- A nurse fits and removes a brace under a surgical arm at each set-up. This part, turned by gloved fingers, holds the brace's eye in place.
- The eye is steel, flat, Ø26, and is pressed up against a wheel hub of the same diameter.
- A Ø12 steel screw end comes through it and stands out 8.5 mm below the eye's lower face. Its thread is M12 × 1, right-handed, with a 0.7 mm chamfer at the end.
- Finger torque about 1 N m, so roughly 400 N of clamping force.
- The screw's end must not scratch hands or collect fluid.
- It should be told at a glance from the white and black parts that stay on.
- Yearly need: 150.

I make it a closed nut, so the screw's end is covered. The thread runs 9.5 mm deep, which leaves 1 mm beyond the screw: the knob always meets the eye before the screw bottoms. The end wall is 1.8 mm thick and the whole knob 13 mm high.

Finger force is low enough for plastic. About 7.8 mm of thread is engaged; taking half its surface as carrying, 400 / (π × 12 × 7.8 × 0.5) is under 3 MPa. Acetal runs easily on a steel thread without grease, and blue bar stock gives the colour right through, with no paint to wear off.

The outside is Ø26, like the eye and hub, so the stack is flush. Eight flutes, 1.2 mm deep, give wet gloves a hold, and the lower edge has a 3 mm radius. It is turned from bar and the flutes are milled, which needs no mould.

CAD program (CadQuery, mm):

```python
"""Clamp knob."""

import cadquery as cq

BASE_HEIGHT = 306  # from z = 0 down to the underside of the knob
LEAD = 0.4
SPINDLE = 12
SPINDLE_END = -301.5
BRACE_PITCH = 1
WHEEL_HUB = 26
KNOB_FLUTES = 8
BRACE_TOP = -277
BRACE = 16


def flutes(r, count, d, depth, top, length):
    return (
        cq.Workplane("XY", origin=(0, 0, top))
        .polarArray(r + d / 2 - depth, 0, 360, count)
        .circle(d / 2)
        .extrude(-length)
    )


def make_clamp_knob():
    """A cap nut on the spindle's end. It clamps the brace's eye against the wheel's hub, which locks the wheel too.
    z points up, as in use; the eye's lower face, on which the knob bears, lies at z = -293."""
    top, end, core = BRACE_TOP - BRACE, SPINDLE_END - 1, (SPINDLE - BRACE_PITCH) / 2
    floor = end - 1.7 * BRACE_PITCH
    r, rounding = WHEEL_HUB / 2, 3
    knob = (
        cq.Workplane("XZ")
        .moveTo(SPINDLE / 2, top)
        .lineTo(r - LEAD, top)
        .lineTo(r, top - LEAD)
        .lineTo(r, -BASE_HEIGHT + rounding)
        .tangentArcPoint((r - rounding, -BASE_HEIGHT), relative=False)
        .lineTo(0, -BASE_HEIGHT)
        .lineTo(0, floor)
        .lineTo(core, floor)
        .lineTo(core, end)
        .lineTo(SPINDLE / 2, end)
        .close()
        .revolve(360, (0, 0, 0), (0, 1, 0))
    )
    return knob.cut(flutes(r, KNOB_FLUTES, 6.6, 1.2, top, top + BASE_HEIGHT))


result = make_clamp_knob()
```
